Finger grip for the latches of a cabinet's side panel, 12,000 a year. One finger draws it 5 mm away from the post, and a spring returns it.

Datum: the middle of the finger pocket on the panel's outer face; x runs toward the post. The panel is 1 mm sheet with a window from x = -17 to 19.2 and 25 mm high, and the window's ends are to act as the stops. The spring's seat is bent in from the same sheet, and leaves a hole 6 mm high from x = -24.5 to -19, which the grip must hide too. Behind, the latch's bolt lies flat against the grip, 7.5 mm in from the face. It is fixed by a 2.9 mm tapping screw at x = 16, which reaches to 1 mm from the face. The spring pushes at x = -12, 4.4 mm behind the face, with 3.3 N at rest and 7.4 N when drawn.

At rest no gap should show round the grip. Keep it slim outside, since people brush past.

Grip and bolt slide with the sheet between them, so this piece needs a plate outside and a body through the window. ABS, injection moulded, gives both in one shot with a finish fit to be seen.

The plate is 2 mm thick, 50 x 28 mm, with one pointed end. It overlaps the window by 1.5 mm above and below, and by nearly 5 mm or more at the ends when at rest. The point also covers the hole of the spring's seat, by 0.8 mm at its corners.

The nick in the plate, 8 x 1.2 mm from x = -20.5 to -12.5, is a groove 1 mm deep, from the outside. Cut right through the 2 mm, it would show 4.5 mm of the window and 1.5 mm of the seat's hole at rest.

Behind the plate a cup 24 mm square and 7.5 mm deep, with 1.5 mm walls, makes the pocket. It has 0.5 mm of play above and below in the window. Its back wall takes the spring at x = -12 and meets the window's end after 5 mm. At the other end a 6.4 mm boss touches at rest. The boss has a 2.3 mm pilot hole, in which the screw gets 6.5 mm of thread; a rib ties it to the cup.

The pocket's rim slopes on the post side, so a fingertip slides in and pulls on the opposite wall.

The model, in CadQuery:

```python
"""Latch grip."""

import cadquery as cq

PLAY = 0.3
GRIP, GRIP_T, GRIP_R, GRIP_NICK = [(24, -14), (24, 14), (-23, 14), (-26, 0), (-23, -14)], 2, 1.5, -16.5
CUP, CUP_D, CUP_WALL = 24, 7.5, 1.5
GRIP_SCREW = 16
GRIP_BOSS = 6.4
GRIP_PILOT = 2.3
GRIP_NICK_D = 1  # blind: the window and the spring seat's hole lie behind it

plan = cq.Workplane("XY").polyline(GRIP).close().extrude(-GRIP_T).edges("|Z").fillet(GRIP_R)

cup_outline = (
    cq.Sketch()
    .rect(CUP, CUP)
    .vertices()
    .fillet(GRIP_R)
    .reset()
    .push([(GRIP_SCREW, 0)])
    .circle(GRIP_BOSS / 2)
    .reset()
    .push([(GRIP_SCREW - GRIP_BOSS / 2, 0)])
    .rect(GRIP_BOSS, 0.8 * CUP_WALL)
    .reset()
    .clean()
)
cup = cq.Workplane("XY").placeSketch(cup_outline).extrude(CUP_D, taper=1)
hollow = (
    cq.Workplane("XY", origin=(0, 0, -GRIP_T))
    .placeSketch(cq.Sketch().rect(CUP - 2 * CUP_WALL, CUP - 2 * CUP_WALL).vertices().fillet(1))
    .extrude(GRIP_T + CUP_D - CUP_WALL, taper=1)
)

grip = plan.union(cup).cut(hollow)
grip = grip.edges(
    cq.selectors.BoxSelector(
        (-CUP, -CUP, CUP_D - CUP_WALL - 0.1), (CUP, CUP, CUP_D - CUP_WALL + 0.1)
    )
).fillet(0.6)

# slope for the finger
slope = (
    cq.Workplane("XZ")
    .polyline([(9, -GRIP_T), (14.5, -GRIP_T), (9, -PLAY)])
    .close()
    .extrude(CUP / 2 - CUP_WALL - 1, both=True)
)
nick = cq.Workplane("XY", origin=(GRIP_NICK, 0, -GRIP_T)).rect(8, 1.2).extrude(GRIP_NICK_D)
pilot = cq.Workplane("XY").center(GRIP_SCREW, 0).circle(GRIP_PILOT / 2).extrude(CUP_D)

result = grip.cut(slope).cut(nick).cut(pilot)
```
